Inside a mobile robot's control cabinet, breakers and controllers sit on an upright sheet panel. Two identical supports, one near each side edge, carry that panel.

- The cabinet's steel floor plate and roof plate are 592 mm apart and belong to a welded frame.
- Each support takes two M6 screws, 59 and 479 mm above the floor plate, on one upright line. The panel is 2 mm thick and the screws are 10 mm long, put in from the front.
- There is no access behind for nuts once the cabinet is equipped.
- Panel and devices weigh 8 kg. Allow for a 2 g jolt square to the panel, with less than 1 mm of movement.
- 50 supports are needed each year.

With steel plates above and below, the simplest support is a flat strip welded between them. It is laser cut from S235, 592 mm long, 40 mm wide and 6 mm thick, and joins the frame before coating.

Nothing can be reached from behind, so the strip itself has the M6 threads. A 10 mm screw through the 2 mm panel fills all 6 mm, or six pitches. A 3 mm strip would offer only three. The threads are drilled and tapped after the frame is welded, from one jig, because the panel's 6.6 mm holes leave the screws only 0.3 mm each way.

The jolt gives 160 N, or 80 N a strip. With both ends welded and the force at mid-height, bending is 80 × 592/8 = 5.9 N m. That makes 25 MPa and a movement of about 0.6 mm. At 3 mm thick the strip would move eight times as far. The 40 mm width leaves 17 mm beside each thread.

The model, in OpenSCAD:

```openscad
// Backplate stay, drawn lying flat: y points up in the cabinet, and y = 0 is at mid-length, 296 mm above the floor plate. The panel lies on the face z = 6.

$fn = 96;

BASE_TOP = 383;
DECK_TOP = 1005;
DECK_T = 12;
ROOF_T = 10;
SOLE_T = 8;
SOLE_TOP = BASE_TOP + SOLE_T;
ROOF_TOP = DECK_TOP - DECK_T;
ROOF_Z = ROOF_TOP - ROOF_T;
STAY = [40, 6];
BACKPLATE = [460, 460];
BACKPLATE_Z = 660;
SIDES = [-1, 1];

END_POST_L = ROOF_Z - SOLE_TOP;
BACKPLATE_SCREWS = [for (b = SIDES) b * (BACKPLATE[1] - 40) / 2];
w = STAY[0];
h = END_POST_L;
t = STAY[1];
bore_d = 6;

linear_extrude(t)
    difference() {
        square([w, h], center = true);
        for (z = BACKPLATE_SCREWS)
            translate([0, BACKPLATE_Z + z - SOLE_TOP - END_POST_L / 2])
                circle(d = bore_d);
    }
```
